Paint hoses enter a robot's forearm from the side and leave at its wrist. Between the two they need a smooth way past turning shafts.

Datum: where the inlet's axis meets the forearm's axis at a right angle.
- Inlet end: 114 mm out along the inlet axis, held in a flange with a hole of 60.4.
- Wrist end: a wall with a bore of 60.4, from 829 to 838 along the forearm. A turning gear begins at 844.
- Two shafts, 25 across, run along the forearm 78 toward the inlet and 45 to each side; the conduit must pass between them.
- Hose bundle: up to 50 thick, pulled through by hand.
- Static charge must run off to earth. Solvent may leak from a hose.
- One per robot, 400 a year.

The shafts leave 2 × (45 − 12.5) = 65 mm between them, and the bores at both ends take 60. A tube of 60 × 2 fits both: it passes the shafts with 2.5 mm to each side and has a bore of 56 for the 50 mm bundle.

Stainless 304 conducts charge away, stands solvent and can be welded into its flange. Annealed tube is bent once, through 90°, over a mandrel that keeps the bore round. The centreline radius is 90 mm, 1.5 diameters, which leaves 24 mm of straight tube at the inlet for the flange.

The long leg ends 841 mm from the inlet's axis. It has passed right through the wall's bore, which steadies it, and stands 3 mm short of the turning gear. With no joint between the ends, the hoses meet no edge along the tube. They do pass over one at each end, where a square cut could score a hose that is pulled or rubs over it. The inner edge of both ends is therefore rounded to a radius of 1 mm, half the wall.

The part in build123d (millimetres):

```python
"""Hose conduit. X runs out along the inlet's axis and Z along the forearm to the wrist; the brief's datum is at (0, 0, 355)."""

from build123d import *

OUTER_ARM = 1350
INLET_AT = 355
INLET = Pos(0, 0, INLET_AT) * Rot(0, 90, 0)
CONDUIT_R = 30
CONDUIT_WALL = 2
CONDUIT_BEND_R = 90
CONDUIT_MOUTH = 114
CONDUIT_EDGE_R = 1  # on the inner edge of both ends, over which the hoses are pulled
BULKHEAD = -144
REAR_SEAL = (47.5, 55, 8)
CONDUIT_END = OUTER_ARM + BULKHEAD - REAR_SEAL[2] - 2

with BuildPart() as conduit:
    with BuildLine(Plane.XZ) as path:
        FilletPolyline((CONDUIT_MOUTH, INLET_AT), (0, INLET_AT), (0, CONDUIT_END), radius=CONDUIT_BEND_R)
    with BuildSketch(Plane(INLET).offset(CONDUIT_MOUTH)):
        Circle(CONDUIT_R)
        Circle(CONDUIT_R - CONDUIT_WALL, mode=Mode.SUBTRACT)
    sweep(path=path.wire())
    fillet([end.edges().sort_by(SortBy.LENGTH)[0] for end in conduit.faces().filter_by(GeomType.PLANE)], CONDUIT_EDGE_R)

result = conduit.part
```
